- Purpose: turns a robot's forearm through ±150° and lets cables pass through its middle.
- Datum: x 0 is the joint face to the forearm, forward positive.
- Forearm: ten M5 threads on a 65 mm circle, reached only from behind.
- Bearing: crossed roller, 80 × 120 × 16, from x −11 to +5. The forearm's spigot fills the front 5 mm of its bore.
- Drive: 70 teeth, module 1, centres 90 mm apart, face from x −35 to −20. The driving gear is split, 9 mm fixed and 6 mm sprung. Its springs press the halves on opposite flanks with 670 N, which takes up play to 37 N m.
- Seal: 80 × 95 × 8, from x −46 to −38, keeps gear grease from the cables.
- Inside: a 42.4 mm tube, with four 4 mm leads that twist round it.
- Load: 52 N m peak; about 75 N m tilting at rest.
- Workshop: cuts gears, can't grind teeth.
- Quantity: 3,000 a year.

One hollow piece serves as gear, bearing journal and seal track, so nothing between them can slip. It is turned from heat-treated 42CrMo4 bar.

The bore is 52 mm, which leaves (52 − 42.4)/2 = 4.8 mm for the 4 mm leads. Centres of 90 mm and a 70-tooth mate fix 110 teeth. At peak the torque puts 52/0.055 = 945 N on them. In one direction the springs' 670 N comes on top, so the fixed half's 9 mm carries 1,615 N.

Teeth and seal track are induction-hardened. The teeth stay unground, so each gear is thinned by 0.09 mm to leave room for distortion, and the sprung mate removes the play up to 670 × 0.055 = 37 N m. Nearer the 52 N m peak it returns in one direction. Journal and seal track are ground.

A 90 mm shoulder locates the bearing through a shim. The journal stops at the joint face, so the bearing's inner ring bridges the joint and centres the forearm too.

The ten M5 screws come from the rear. Their heads are sunk 14 mm, so that the twisting leads can't catch on them.

The rear end is pushed through the seal, so it has a lead-in 3 mm long, down to 77 mm, with edges rounded to 0.5 mm. The free lip is typically 1 to 2 mm smaller than its 80 mm track. A plain 0.4 mm chamfer would be 79.2 mm across, larger than the lip, and could fold or cut it and let grease reach the cables. At 77 mm the end enters even a 78 mm lip with 0.5 mm to spare all round, and the bearing, by then in its seat, keeps it central. Seal tables go down to 75.5 mm, but the holes for the screw heads reach 65 + 9.5 = 74.5 mm, which would leave a wall of only 0.5 mm. At 77 mm the wall is 1.25 mm.

At the 90 mm shoulder the journal has a groove 2 mm wide and 0.3 mm deep. Without it the grinding wheel's edge would leave the corner filled, and the shim might not lie flat. About 9 mm of journal still bear the bearing's inner ring.

The part in build123d (millimetres):

```python
"""Roll shaft. Its axis is z, forward positive; the joint face, x 0 in the brief, is at z 125."""

import math
from functools import cache
from typing import NamedTuple
from build123d import *

DOWN = (0, 0, -1)
CUT = Mode.SUBTRACT


def turned(profile, at=Plane.XY):
    """A profile of corners (diameter, height) or (diameter, height, fillet), revolved about the plane's normal."""
    with BuildPart() as part:
        with BuildSketch(Plane(at.origin, x_dir=at.x_dir, z_dir=-at.y_dir)) as half:
            with BuildLine():
                Polyline([(p[0] / 2, p[1]) for p in profile], close=True)
            make_face()
            for d, z, r in (p for p in profile if len(p) > 2):
                fillet(half.vertices().sort_by_distance((d / 2, z))[0], r)
        revolve(axis=Axis(at.origin, at.z_dir))
    return part.solid()


def rod(d, z0, z1, at=Plane.XY):
    return Solid.make_cylinder(d / 2, abs(z1 - z0), at.offset(min(z0, z1)))


def stepped(steps, lead=0.4):
    """Corners of a run of steps (diameter, from, to), with a lead-in on each edge that stands out; a negative lead makes it a bore."""
    corners = []
    for k, (d, z0, z1) in enumerate(steps):
        before, after = (abs(lead) * (not 0 <= j < len(steps) or (d - steps[j][0]) / lead > 2.2) for j in (k - 1, k + 1))
        corners += [(d - 2 * lead, z0)] * bool(before) + [(d, z0 + before), (d, z1 - after)] + [(d - 2 * lead, z1)] * bool(after)
    return corners


def polar(r, degrees):
    return r * math.cos(math.radians(degrees)), r * math.sin(math.radians(degrees))


PITCH = {3: 0.5, 4: 0.7, 5: 0.8, 6: 1, 8: 1.25, 10: 1.5, 12: 1.75, 16: 2}
CLEARANCE = {3: 3.4, 4: 4.5, 5: 5.5, 6: 6.6, 8: 9, 10: 11, 12: 13.5, 16: 18}
HEAD_D = {3: 5.5, 4: 7, 5: 8.5, 6: 10, 8: 13, 10: 16, 12: 18, 16: 24}
KEY_AF = {3: 2.5, 4: 3, 5: 4, 6: 5, 8: 6, 10: 8, 12: 10, 16: 14}


class Screws(NamedTuple):
    """A set of screws: grip is what lies under the head, at are points on the tapped face, way points to the heads, sunk is the counterbore's depth."""
    m: int
    length: float
    grip: float
    way: tuple
    at: list
    sunk: float = 0

    @property
    def thread(self):
        return self.length - self.grip + 2 * PITCH[self.m]

    @property
    def drilled(self):
        return self.thread + 2 * PITCH[self.m]

    def planes(self):
        return [Plane(p, z_dir=self.way) for p in self.at]

    def tapped(self):
        core = self.m - PITCH[self.m]
        hole = turned([(0, 0), (self.m, 0), (self.m, -self.thread), (core, -self.thread), (core, -self.drilled), (0, -self.drilled - 0.3 * core)])
        return [plane * hole for plane in self.planes()]

    def cleared(self):
        holes = [rod(CLEARANCE[self.m], 0, self.grip, plane) for plane in self.planes()]
        return holes + [rod(HEAD_D[self.m] + 1, self.grip, self.grip + self.sunk, plane) for plane in self.planes() if self.sunk]

    def seen_from(self, plane):
        way = plane.to_local_coords(plane.origin + Vector(self.way))
        return self._replace(way=tuple(round(v) for v in way), at=[tuple(plane.to_local_coords(Vector(p))) for p in self.at])

    def threads(self, depth=None):
        return [{"male": False, "d": self.m, "pitch": PITCH[self.m], "from": p, "to": Vector(p) - Vector(self.way) * (depth or self.thread)} for p in self.at]

    def fitted(self, *frames):
        return [frame * plane.offset(self.grip).location * make_cap_screw(self.m, self.length) for frame in frames for plane in self.planes()]


def ring(at, pcd, angles, start=0):
    """Points on a bolt circle: so many, evenly spaced, or at the angles listed."""
    angles = [start + 360 * k / angles for k in range(angles)] if isinstance(angles, int) else angles
    return [tuple(at.from_local_coords(polar(pcd / 2, a))) for a in angles]


@cache
def make_cap_screw(m, length):
    with BuildPart() as screw:
        add(turned([(0, -length), (0.8 * m, -length), (m, 0.1 * m - length), (m, 0), (HEAD_D[m], 0), (HEAD_D[m], 0.9 * m), (HEAD_D[m] - 0.2 * m, m), (0, m)]))
        with BuildSketch(Plane.XY.offset(m)):
            RegularPolygon(KEY_AF[m] / 2, 6, major_radius=False)
        extrude(amount=-0.55 * m, mode=CUT)
    return screw.part


BACKLASH = 0.06
ROLL_BACKLASH = 0.09


def half_tooth(module, teeth, r, backlash=BACKLASH):
    """Half the angle that a 20 degree involute tooth takes at radius r."""
    involute = lambda a: math.tan(a) - a
    pressure, pitch_r = math.radians(20), module * teeth / 2
    return math.degrees((math.pi * module / 2 - backlash) / (2 * pitch_r) + involute(pressure) - involute(math.acos(min(pitch_r * math.cos(pressure) / r, 1))))


def tooth_gaps(module, teeth, z0, z1, backlash=BACKLASH):
    """What the hob takes from a blank; a tooth points along x."""
    pitch_r, edges = module * teeth / 2, []
    root, tip = pitch_r - 1.25 * module, pitch_r + 1.1 * module
    foot = max(root, pitch_r * math.cos(math.radians(20)))
    for k in range(teeth):
        on = lambda r, side, step=0: polar(r, 360 * (k + step) / teeth + side * half_tooth(module, teeth, r, backlash))
        edges += [Edge.make_three_point_arc(*(on(r, side) for r in (foot, (foot + tip) / 2, tip))) for side in (-1, 1)]
        edges += [Edge.make_line(on(root, side), on(foot, side)) for side in (-1, 1) if foot > root]
        edges += [Edge.make_line(on(tip, -1), on(tip, 1)), Edge.make_line(on(root, 1), on(root, -1, 1))]
    return Solid.extrude(Plane.XY.offset(z0) * Face(Wire.make_circle(tip + 1), [Wire(edges)]), (0, 0, z1 - z0))


CROSSED_ROLLER = (80, 120, 16)
TIGHT = 0.01
SHIM_T = 0.3  # picked at assembly from 0.1 to 0.8, to nip the bearing's inner ring between shaft and forearm
REAR_SEAL = (80, 95, 8)
ROLL_TEETH = 110
ROLL_GEAR_X = (90, 105)
ROLL_BEARING_X = 114
PASSAGE_D = 52
ROLL_JOINT_X = ROLL_BEARING_X + 11
GEAR_FLOOR_X = ROLL_GEAR_X[0] - 3
GEAR_CASE_X = GEAR_FLOOR_X - REAR_SEAL[2] - 3
REAR_LEAD_IN = [(77, GEAR_CASE_X, 0.5), (REAR_SEAL[0], GEAR_CASE_X + 3, 0.5)]  # rounded corners; opens the seal's lip as the shaft goes in
JOURNAL_RELIEF = (2, 0.3)  # width and depth of the groove into which the grinding wheel runs out, so that the shim lies flat
ROLL_SHAFT_STEPS = [(REAR_SEAL[0], GEAR_CASE_X, ROLL_GEAR_X[0]), (ROLL_TEETH + 2, *ROLL_GEAR_X), (90, ROLL_GEAR_X[1], ROLL_BEARING_X - SHIM_T),
                    (CROSSED_ROLLER[0] + TIGHT - 2 * JOURNAL_RELIEF[1], ROLL_BEARING_X - SHIM_T, ROLL_BEARING_X - SHIM_T + JOURNAL_RELIEF[0]),
                    (CROSSED_ROLLER[0] + TIGHT, ROLL_BEARING_X - SHIM_T + JOURNAL_RELIEF[0], ROLL_JOINT_X)]
ROLL_SHAFT_BORE = [(PASSAGE_D, GEAR_CASE_X, ROLL_JOINT_X)]
ROLL_SCREWS = Screws(5, 45, ROLL_JOINT_X - ROLL_GEAR_X[0], DOWN, ring(Plane.XY.offset(ROLL_JOINT_X), 65, 10), ROLL_GEAR_X[0] - GEAR_CASE_X)

with BuildPart() as shaft:
    outside, bore = stepped(ROLL_SHAFT_STEPS), stepped(ROLL_SHAFT_BORE, -0.4)
    add(turned(REAR_LEAD_IN + outside[2:] + bore[::-1]))  # the lead-in takes the place of the rear end's small chamfer
    add([tooth_gaps(1, ROLL_TEETH, *ROLL_GEAR_X, ROLL_BACKLASH), *ROLL_SCREWS.cleared()], mode=CUT)

result = shaft.part
```
